I need the corner that ties a cargo drone's right front arm and leg to its frame. Datum: where the beams' centre lines cross; x outboard, y forward, z up, in mm.

- Crossbeam: 40 x 60 box, 2.5 wall, ends at x -36.
- Side beam: 30 x 60 box, 2.5 wall, ends at y -58.
- Arm: 50 mm glass-faced carbon tube, 46 mm bore, entering at (60.8, 49.3, 0), pointing 35° forward of outboard and 2° up. The rotors, 760 further out, lift 410 N.
- Leg: four M5 on 26 x 54, centred at (1.6, -17.7) on the underside, short side 38° forward of outboard.
- Antenna: M8 on top at (12, -34).
- M8 eyes, 25 from the beams' ends: under the crossbeam for the load, on the side beam for the parachute.

The arm's eight cables pass through a 30 mm rubber seal behind the tube and leave upward. Rain gets in. We build 1,000 a year.

The rotors sit about 838 mm from the datum, so the corner sees 410 N × 0.838 m = 344 N m. I forge it in 6061-T6 and mill the fits.

Each beam slides over a solid spigot 36 mm long, 34.6 or 24.6 mm wide and 54.6 mm high. That leaves 0.2 mm of glue on each side. Suppose the narrow spigot took the whole load alone. At its M8 thread, 83 mm behind the datum, the lift would bend it with 410 N × 0.568 m = 233 N m and twist it with 410 N × 0.683 m = 280 N m. That is 26 MPa of bending and 34 MPa of shear, an equivalent stress of about 60 MPa before the thread's notch effect. 6061-T6 yields at 240 MPa.

The tube is bonded in a 50.3 mm socket, 45 mm deep, inside a 66 mm collar. The glue line and the tube's glass ply keep carbon off the aluminium; the tube's cut end and the holes for its two M5 pin screws have no ply, so the end is coated with epoxy first and the screws are set in epoxy too, which keeps water out of the holes. Behind it, a 30 mm bore meets a 32 mm upright riser for the cables. Two 4 mm drains empty the socket and the riser's floor. The leg thread at (-4.8, 11.6) lies under the riser, where the floor is 11.4 mm thick. A plain tap drill, 11.9 mm deep, would break through, and as the leg's screw reaches 8 mm in, rain would stand in a 3.4 mm well over its end. So the four leg holes are flat-bottomed and 10 mm deep, with 8.5 mm of thread cut by a bottoming tap, which leaves 1.4 mm of floor over this one.

The forged faces have 3° of draft. The threads for the leg, the antenna and both eyes are cut directly in the forging.

The part in build123d (millimetres):

```python
"""Front root right. The origin is the brief's datum, but x runs inboard and y aft: half a turn about z from the brief.
It is drawn as the left root, with x outboard and y aft, and mirrored at the end."""

from collections import namedtuple
from functools import cache
from math import cos, radians, sin, tan
from build123d import *

MOTOR_X, MOTOR_Y = 818, 735
DIHEDRAL = 2
TUBE_BORE = 46
TUBE_SEAT, SOCKET_DEPTH = 50.3, 45  # bonded sockets; the glue line and the tube's glass ply keep the carbon off the aluminium
CABLE_BORE = 30
RISER_D = 32
DRAIN_D, DRAIN_TURN = 4, 55  # a root's drains; the riser's is turned away from the socket
TUBE_PIN_AT = 22  # from a socket's mouth to its two pin screws
Arm = namedtuple("Arm", "end sweep reach lift fold")
FRONT = Arm(-1, 35, 760, 0, 110)
FRAME_Y, FRAME_Z = -62, 606
CORNER_X, CORNER_Y = 135, 188
BEAM_H = 60
BEAM_WALL = 2.5
CROSS_W, SIDE_W = 40, 30
CROSS_SHOULDER, SIDE_SHOULDER = 36, 58  # from a corner to the beams' ends
SPIGOT_L, BOND_GAP = 36, 0.2  # milled all round, bonded with epoxy and screwed
SPIGOT_H = BEAM_H - 2 * (BEAM_WALL + BOND_GAP)
SPIGOT_SCREWS = (9, 25)  # from a beam's end; the inner one is an eye bolt: under a crossbeam for the load's sling, on a side beam for the parachute's bridle
EYE_BOLT_L = 13
COLLAR_D = 66
FORGE_DRAFT = 3
FRAME_BOTTOM = FRAME_Z - BEAM_H / 2
RTK_AT = (12, 34)
GEAR_Y, SKID_X, SKID_Z = -40, 356, 19
LOOP_LEAN, LEG_RAKE = 21.5, 16
TOE_AT = 364
LEG_SCREW_X = 13
LEG_SCREW_Y = 27
LEG_THREAD, LEG_HOLE = 8.5, 10  # flat-bottomed and cut with a bottoming tap, so that the one under the riser leaves its floor whole


def sind(a):
    return sin(radians(a))


def cosd(a):
    return cos(radians(a))


def tand(a):
    return tan(radians(a))


def polar(r, a):
    return r * cosd(a), r * sind(a)


def four(x, y):
    return [(x, y), (-x, y), (-x, -y), (x, -y)]


def corner(a, b, c, r):
    """Start, middle and end of the arc that rounds the corner b."""
    u, v = (a - b).normalized(), (c - b).normalized()
    half = radians(u.get_angle(v)) / 2
    return b + u * (r / tan(half)), b + (u + v).normalized() * (r / sin(half) - r), b + v * (r / tan(half))


def rounded_path(points, radii, closed):
    count, edges, spans = len(points), [], []
    for k, (p, r) in enumerate(zip(points, radii)):
        spans.append(corner(points[k - 1], p, points[(k + 1) % count], r) if r else (p, None, p))
    for k, (start, middle, end) in enumerate(spans):
        if middle is not None:
            edges.append(Edge.make_three_point_arc(start, middle, end))
        if (closed or k < count - 1) and (spans[(k + 1) % count][0] - end).length > 1e-6:
            edges.append(Edge.make_line(end, spans[(k + 1) % count][0]))
    return Wire(edges)


def sketch(points, plane=Plane.XY, r=0):
    """A face from corners (u, v) or (u, v, radius)."""
    if sum(a[0] * b[1] - b[0] * a[1] for a, b in zip(points, [*points[1:], points[0]])) < 0:
        points = points[::-1]
    return Face(rounded_path([plane.from_local_coords(p[:2]) for p in points], [p[2] if len(p) > 2 else r for p in points], True))


def oblong(x0, x1, y0, y1, r=0, plane=Plane.XY):
    return sketch([(x0, y0), (x1, y0), (x1, y1), (x0, y1)], plane, r)


def pad(w, h, r=0, plane=Plane.XY, at=(0, 0)):
    return oblong(at[0] - w / 2, at[0] + w / 2, at[1] - h / 2, at[1] + h / 2, r, plane)


def level(z):
    return Plane.XY.offset(z)


def round_body(profile, at=(0, 0, 0), along=(0, 0, 1)):
    """A solid of revolution from (radius, height) corners."""
    return Solid.revolve(sketch(profile, Plane.XZ), 360, Axis.Z).moved(Location(Plane(at, z_dir=along)))


def post(d, at, along, length, draft=0):
    """A round post or core pin that narrows by draft along its length."""
    return round_body([(0, 0), (d / 2, 0), (d / 2 - length * tand(draft), length), (0, length)], at, along)


def prism(face, length, draft=0):
    way = face.normal_at() * length
    return Solid.extrude_taper(face if length > 0 else -face, way, draft) if draft else Solid.extrude(face, way)


def gabled(solid, ridge, out, draft=FORGE_DRAFT + 0.5):
    """A forging's or moulding's end, drafted both ways from the parting."""
    for s in (1, -1):
        solid = solid.split(Plane(ridge, z_dir=Vector(out) + (0, 0, s * tand(draft))), Keep.BOTTOM)
    return solid


UP, DOWN = (0, 0, 1), (0, 0, -1)
PITCH = {2: 0.4, 3: 0.5, 4: 0.7, 5: 0.8, 6: 1, 8: 1.25}
Drill = namedtuple("Drill", "at along d depth tap thread ream flat", defaults=(0, 0, 0, False))


def tapped(at, along, m, thread):
    return Drill(tuple(at), tuple(along), round(m - PITCH[m], 1), thread + 3 * PITCH[m], m, thread)


def drill(holes):
    """Cuts holes to their full diameter's depth, with the drill's point unless they are flat; threads at their major diameter."""
    for h in holes:
        r = (h.ream or h.d) / 2
        mouth = [(h.tap / 2, -0.5), (h.tap / 2, h.thread), (r, h.thread)] if h.tap else [(r, -0.5)]
        add(round_body([(0, -0.5), *mouth, (r, h.depth), (0, h.depth + (0 if h.flat else r * tand(31)))], h.at, h.along), mode=Mode.SUBTRACT)


def cut(*solids):
    for solid in solids:
        add(solid, mode=Mode.SUBTRACT)


LOOP = Location(Plane((SKID_X, GEAR_Y, SKID_Z), (0, 1, 0), (cosd(LOOP_LEAN), 0, sind(LOOP_LEAN))))
LOOP_H = (FRAME_BOTTOM - SKID_Z) / cosd(LOOP_LEAN)


def point(frame, *at):
    return (frame * Pos(*at)).position


def way(frame, *along):
    return point(frame, *along) - frame.position


def on_leg(end, up, further=0):
    """A point of a leg's axis in the loop's plane."""
    up += further * cosd(LEG_RAKE)
    return Vector(end * (TOE_AT - up * tand(LEG_RAKE)), up, 0)


def leg_pad(end):
    """Where a left leg meets the frame's underside: z down, x the way it splays."""
    top, toe = point(LOOP, *on_leg(end, LOOP_H)), point(LOOP, *on_leg(end, 0))
    return Location(Plane(top, (toe.X - top.X, toe.Y - top.Y, 0), DOWN))


def corner_frame(arm, side=1):
    return Pos(side * CORNER_X, FRAME_Y + arm.end * CORNER_Y, FRAME_Z)


def heading(arm, side):
    return arm.end * arm.sweep if side > 0 else 180 - arm.end * arm.sweep


def arm_frame(arm, side=1):
    """Origin where the motor axis meets the tube's; x outward along the arm."""
    return Pos(side * MOTOR_X, arm.end * MOTOR_Y, FRAME_Z + arm.lift + arm.reach * sind(DIHEDRAL)) * Rot(0, 0, heading(arm, side)) * Rot(0, -DIHEDRAL, 0)


def mouth_frame(arm):
    """The mouth of a left root's socket, from its corner."""
    return corner_frame(arm).inverse() * arm_frame(arm) * Pos(-arm.reach, 0, 0)


def riser_depth(arm):
    """From the mouth back to where the cables rise out of the root."""
    return round(mouth_frame(arm).position.X / cosd(arm.sweep))


def riser_at(arm):
    return point(mouth_frame(arm), -riser_depth(arm), 0, 0)


def spigots(arm):
    """For each of a left root's spigots: its shoulder (z toward its end, y up) and its width."""
    ways = ((CROSS_SHOULDER, Vector(-1, 0, 0), CROSS_W), (SIDE_SHOULDER, Vector(0, -arm.end, 0), SIDE_W))
    return [(Plane(along * shoulder, Vector(UP).cross(along), along), width - 2 * (BEAM_WALL + BOND_GAP)) for shoulder, along, width in ways]


def root_holes(arm, face):
    """Holes in the top (face 1) or the underside (-1) of a left root."""
    inward, collar, holes = (0, 0, -face), point(mouth_frame(arm), -TUBE_PIN_AT, 0, 0), []
    for (shoulder, _), eye_face in zip(spigots(arm), (-1, 1)):
        for s in SPIGOT_SCREWS:
            size = (8, EYE_BOLT_L) if face == eye_face and s == SPIGOT_SCREWS[1] else (5, 11)
            holes.append(tapped(shoulder.from_local_coords((0, face * SPIGOT_H / 2, s)), inward, *size))
    holes.append(tapped((collar.X, collar.Y, arm.lift + face * COLLAR_D / 2), inward, 5, 12))
    if face < 0:
        holes += [tapped(point(corner_frame(arm).inverse() * leg_pad(arm.end), x, y, 0), inward, 5, LEG_THREAD)._replace(depth=LEG_HOLE, flat=True) for x, y in four(LEG_SCREW_X, LEG_SCREW_Y)]
    elif arm is FRONT:
        holes.append(tapped((*RTK_AT, BEAM_H / 2), inward, 8, 15))
    return holes


def root_drains(arm):
    """One at the foot of the tube's socket, one sideways from the riser's floor"""
    foot, floor = point(mouth_frame(arm), -SOCKET_DEPTH, 0, 0), riser_at(arm) + (0, 0, DRAIN_D / 2 - RISER_D / 2)
    under, out, reach = min(arm.lift - COLLAR_D / 2, -BEAM_H / 2), Vector(*polar(1, arm.end * (arm.sweep - DRAIN_TURN))), 45
    return [Drill((foot.X, foot.Y, under), UP, DRAIN_D, round(foot.Z - TUBE_BORE / 2 + DRAIN_D - under)), Drill(floor + out * reach, -out, DRAIN_D, reach - RISER_D / 2 + 1)]


@cache
def root_forging(arm):
    stock = 1 + (SPIGOT_H / 2 + arm.lift) * tand(FORGE_DRAFT)
    cross, side = (width / 2 + stock for _, width in spigots(arm))
    x0, y0, toward = -CROSS_SHOULDER + 0.3, SIDE_SHOULDER - 0.3, -arm.end
    cross_spigot = [(x0, cross), (x0 - SPIGOT_L, cross, 6), (x0 - SPIGOT_L, -cross, 6), (x0, -cross)]
    side_spigot = [(side, y0), (side, y0 + SPIGOT_L, 6), (-side, y0 + SPIGOT_L, 6), (-side, y0)]
    if arm is FRONT:
        plan = [*cross_spigot[:3], (-26, -cross, 3), (-22, -27, 6), (9, -49, 6), (44, 0, 8), (37, 44, 8), (22, y0, 4), *side_spigot, (-20, y0, 4), (x0, 36, 6)]
    else:
        plan = [*cross_spigot, (x0, -46, 8), (-12, -63, 10), (12, -63, 10), (37, -34, 10), (44, 26, 8), (20, 48, 4), (20, y0, 3), *side_spigot, (-20, y0, 3), (-22, 38, 10), (x0, 25, 3)]
    plan = sketch([(p[0], toward * p[1], *p[2:]) for p in plan], level(arm.lift))
    mouth = Plane(mouth_frame(arm).position, polar(1, arm.end * arm.sweep), UP)
    length = riser_depth(arm)
    with BuildPart() as forging:
        add(prism(plan, BEAM_H / 2 - arm.lift, FORGE_DRAFT))
        add(prism(plan, -BEAM_H / 2 - arm.lift, FORGE_DRAFT))
        r = COLLAR_D / 2
        collar = round_body([(0, 5), (r - 8.5, 5), (r, -3.5), (r, 30 - length), (r - 6, 16 - length), (0, 14 - length)], mouth.origin, mouth.x_dir)
        add(gabled(collar, mouth.from_local_coords((3.8, 0)), mouth.x_dir))
    return forging.part


arm = FRONT
hand = -1

mouth, riser = mouth_frame(arm), riser_at(arm)
seat, depth = TUBE_SEAT / 2, riser_depth(arm)
with BuildPart() as root:
    add(root_forging(arm))
    for shoulder, width in spigots(arm):
        cut(prism(pad(width + 12, 2 * BEAM_H, 0, shoulder), SPIGOT_L + 1) - prism(pad(width, SPIGOT_H, 0, shoulder), SPIGOT_L + 1))
    drill(root_holes(arm, 1) + root_holes(arm, -1) + root_drains(arm))
    cut(round_body([(0, -9), (40, -9), (40, 0), (seat + 0.5, 0), (seat, 0.5), (seat, SOCKET_DEPTH), (CABLE_BORE / 2, SOCKET_DEPTH), (CABLE_BORE / 2, depth), (0, depth)], mouth.position, way(mouth, -1, 0, 0)))
    cut(post(RISER_D, riser - (0, 0, RISER_D / 2), UP, 70))
    if hand < 0:
        mirror(about=Plane.YZ, mode=Mode.REPLACE)

result = root.part
```
